We need the member that closes the back of a combat robot's welded frame. Datum: the middle of its lower outer edge; x along it, y inward, z up.

- At each end it meets a side rail at a right angle: 6061 tube, 50 wide, 160 high, 3 mm wall, mitred at 45°. The side rails' outer faces are 850 apart.
- Two 12 mm plates butt against its inner face, at x = ±225 to ±237.
- A diagonal corner brace of the same tube meets that face at each end, at x = ±297 to ±368.
- The cover takes four M6 screws from above, at x = ±70 and ±207, y = 25.
- The floor takes four M6 from below, at x = ±70 and ±200, y = 25.
- A hinge takes six M6 from behind, at x = ±72, ±216 and ±360, z = 116.

There is no access to the inside once the frame is welded. The robot can back into a wall: take 21 kN on the middle of the outer face. One a year.

The corners settle the section. To close the mitres and weld all round, I continue the side rails' tube, 50 × 160 × 3 in 6061-T6, sawn to 850 mm with 45° at both ends.

Between the two plates the span is 450 mm. The load bends it with 21,000 × 450/4 = 2.36 million N mm. The section modulus about the upright axis is 22,900 mm³, so the stress is 103 MPa, against a yield of about 240 MPa. A sharp corner can still dent the 3 mm wall.

A 3 mm wall is thin for an M6 thread, and nobody can hold a nut inside. All 14 screw places therefore get 9 mm holes for blind rivet nuts, opened to 10 mm at the face so that the thin heads lie flush. They are drilled in the welded frame, because welding moves them.

The mitres' sharp tips form the robot's rear corners and are broken by 0.4 mm.

CAD program (CadQuery, mm):

```python
"""Rear rail. The origin is one end of its lower outer edge, so the brief's datum lies at x = 425."""

import cadquery as cq

EDGE_BREAK = 0.4  # chamfer on cut edges that a hand meets
TUBE_W, TUBE_H = 50, 160
TUBE_WALL, TUBE_R = 3, 0.5  # wall and outer corners as extruded
FRAME_Z = 32
HALF_WIDTH = 425
RIVET_NUT = {4: (6, 7, 10), 6: (9, 10, 14), 8: (11, 12, 18)}  # shank, head and length of thin-head blind rivet nuts
FLOOR_REAR_X = (-200, -70, 70, 200)
COWL_SCREWS_REAR_X = (-207, -70, 70, 207)
HINGE_SCREW_X, HINGE_SCREW_Z = (-360, -216, -72, 72, 216, 360), 148


def rivet_nut_holes(body, plane, points, size=6, wall=TUBE_WALL):
    shank, head, _ = RIVET_NUT[size]
    return (
        body.copyWorkplane(cq.Workplane(plane))
        .pushPoints(points)
        .cskHole(shank, head, 90, depth=wall + 1)
    )


length = 2 * HALF_WIDTH

# Frame tube along x; y runs in from the outer face, z up from the underside.
bore = cq.Workplane("XY").box(
    length, TUBE_W - 2 * TUBE_WALL, TUBE_H - 2 * TUBE_WALL, centered=False
).translate((0, TUBE_WALL, TUBE_WALL))
tube = (
    cq.Workplane("XY")
    .box(length, TUBE_W, TUBE_H, centered=False)
    .edges("|X")
    .fillet(TUBE_R)
    .cut(bore)
)

# The tips of its mitres are broken: they make the frame's outer corners.
mitres = (
    cq.Workplane("XY")
    .polyline([
        (EDGE_BREAK, 0),
        (length - EDGE_BREAK, 0),
        (length - EDGE_BREAK / 2, EDGE_BREAK / 2),
        (length - TUBE_W, TUBE_W),
        (TUBE_W, TUBE_W),
        (EDGE_BREAK / 2, EDGE_BREAK / 2),
    ])
    .close()
    .extrude(TUBE_H)
)
rail = tube.intersect(mitres)

top = cq.Plane(origin=(HALF_WIDTH, TUBE_W / 2, TUBE_H), xDir=(1, 0, 0), normal=(0, 0, 1))
underside = cq.Plane(origin=(HALF_WIDTH, TUBE_W / 2, 0), xDir=(1, 0, 0), normal=(0, 0, -1))
outer = cq.Plane(origin=(HALF_WIDTH, 0, HINGE_SCREW_Z - FRAME_Z), xDir=(1, 0, 0), normal=(0, -1, 0))

rail = rivet_nut_holes(rail, top, [(x, 0) for x in COWL_SCREWS_REAR_X])
rail = rivet_nut_holes(rail, underside, [(x, 0) for x in FLOOR_REAR_X])
rail = rivet_nut_holes(rail, outer, [(x, 0) for x in HINGE_SCREW_X])

result = rail
```
